A motor inside a robot's forearm drives the wrist's gear through a 6 mm wide HTD 3M belt, one to one with a 38-tooth pulley that has its only flange on the outer side; this part is the motor's pulley, 100 a year. The end of the motor's shaft has a recess 29 mm across and 2 mm deep, from whose floor six M3 screws on a 23.5 mm circle stand 4 mm out. Measured from that floor, a 40 x 52 x 7 mm bearing, both of whose rings are glued in place with retaining compound, lies at 4 to 11 mm and carries the shaft's front, a wall with a 47 mm hole at 11 to 17 mm, the belt's centre at 23 mm and a guard at 30 mm. The motor gives 0.25 N m, 0.5 at its peak, at up to 3,000 rpm.

The shaft's front bearing and the belt are only 15.5 mm apart, so I make journal and pulley one piece. Turned together from 6061, they run true to each other without another fit between them.

A 29 mm spigot centres the part in the shaft, and six blind threads take its screws. Next come a 43 mm shoulder and the 40 mm journal. Everything beyond the journal stays at or below 39 mm, so the bearing slides on over the toothed end.

The 38 grooves are 1.8 mm wide and are milled in after turning, with 0.3 mm radii at the tips. The teeth are 7 mm long for the 6 mm belt. Only the inner side has a flange, 1.7 mm above the tips; the other pulley's flange guards the outer side, and the belt can still be slipped on. The part ends 3.5 mm short of the guard.

At 0.5 N m the belt pulls with 0.5 / 0.018 = 28 N, light work for aluminium teeth. Tumbling removes burrs that would cut the belt.

The model, in CadQuery:

```python
"""Motor pulley. The spigot's end, which lies on the floor of the shaft's recess, is at z = -32.5; the toothed end is up, at z = -6."""

import math
import cadquery as cq


def polar(radius, angle):
    return radius * math.cos(math.radians(angle)), radius * math.sin(math.radians(angle))


def turn(point, angle):
    """A point, turned about the origin."""
    x, y = point
    return polar(math.hypot(x, y), math.degrees(math.atan2(y, x)) + angle)


FIT = 0.02  # play of the journal in its bearing, which is glued on
INPUT_END = -32.5
INPUT, INPUT_CIRCLE = 29, 23.5
BEARING_BORE, BEARING_WIDTH = 40, 7
PILOT = 2
SCREW, SCREW_PITCH, STUD = 3, 0.5, 6
BELT_PITCH = 3
BELT_X = -88
PULLEY_TEETH = 38
BELT_LAND = 0.38
PULLEY_PITCH = PULLEY_TEETH * BELT_PITCH / math.tau
PULLEY_TIP, PULLEY_FACE, PULLEY_FLANGE, PULLEY_BORE = PULLEY_PITCH - BELT_LAND, 7, 19.5, 12
GROOVE, GROOVE_DEPTH, TOOTH_ROUND = 1.8, 1.28, 0.3  # the HTD 3M groove: width, depth, and radius at the tips
WEB = (-82, -76)
MOTOR_FRONT = INPUT_END + 11
MOTOR_PULLEY_END = MOTOR_FRONT + WEB[1] - BELT_X + PULLEY_FACE / 2


def tooth_gaps(top):
    """What is cut from a pulley's rim, down from its toothed end."""
    # One groove on the x axis: its centre, then the centre and ends of the round at its upper tip
    groove = PULLEY_TIP - GROOVE_DEPTH + GROOVE / 2
    reach, inner = GROOVE / 2 + TOOTH_ROUND, PULLEY_TIP - TOOTH_ROUND
    half = math.degrees(math.acos((inner**2 + groove**2 - reach**2) / (2 * inner * groove)))
    x, y = polar(inner, half)
    tip = polar(PULLEY_TIP, half)
    flank = (x + (groove - x) * TOOTH_ROUND / reach, y - y * TOOTH_ROUND / reach)
    dx, dy = (tip[0] + flank[0]) / 2 - x, (tip[1] + flank[1]) / 2 - y
    scale = TOOTH_ROUND / math.hypot(dx, dy)
    middle = (x + dx * scale, y + dy * scale)
    bottom = (groove - GROOVE / 2, 0)

    step = 360 / PULLEY_TEETH
    gaps = (
        cq.Workplane("XY", origin=(0, 0, top))
        .circle(PULLEY_FLANGE + 1)
        .moveTo(*polar(PULLEY_TIP, step / 2 - half))
    )
    for k in range(PULLEY_TEETH):
        angle = step * (k + 0.5)
        gaps = (
            gaps
            .threePointArc(turn((middle[0], -middle[1]), angle), turn((flank[0], -flank[1]), angle))
            .threePointArc(turn(bottom, angle), turn(flank, angle))
            .threePointArc(turn(middle, angle), turn(tip, angle))
            .threePointArc(polar(PULLEY_TIP, angle + step / 2), polar(PULLEY_TIP, angle + step - half))
        )
    return gaps.close().extrude(-PULLEY_FACE)


def motor_pulley_profile():
    """From the spigot in the rotor shaft to the toothed end."""
    end, bore = INPUT_END, BEARING_BORE
    spigot, journal, step = INPUT / 2, (bore - FIT) / 2, MOTOR_FRONT - BEARING_WIDTH
    return [(PULLEY_BORE / 2, end), (spigot - 0.3, end), (spigot, end + 0.3), (spigot, end + PILOT + 0.5), (bore / 2 + 1.5, end + PILOT + 0.5), (bore / 2 + 1.5, step), (journal, step),
            (journal, MOTOR_FRONT), (PULLEY_FLANGE, MOTOR_FRONT + 1), (PULLEY_FLANGE, MOTOR_PULLEY_END), (PULLEY_BORE / 2, MOTOR_PULLEY_END)]


def blind_threads():
    """Tapped holes that run up from the spigot's end, with the drill's point."""
    core, deep = (SCREW - SCREW_PITCH) / 2, STUD + 2 * SCREW_PITCH
    point = deep + core / math.tan(math.radians(59))
    hole = (
        cq.Workplane("XZ")
        .polyline([(0, 0), (SCREW / 2, 0), (SCREW / 2, STUD), (core, STUD), (core, deep), (0, point)])
        .close()
        .revolve(360, (0, 0), (0, 1))
        .val()
    )
    return (
        cq.Workplane("XY", origin=(0, 0, INPUT_END))
        .polarArray(INPUT_CIRCLE / 2, 0, 360, 6)
        .eachpoint(lambda place: hole.moved(place))
    )


pulley = (
    cq.Workplane("XZ")
    .polyline(motor_pulley_profile())
    .close()
    .revolve(360, (0, 0), (0, 1))
    .cut(tooth_gaps(MOTOR_PULLEY_END))
    .cut(blind_threads())
)

result = pulley
```
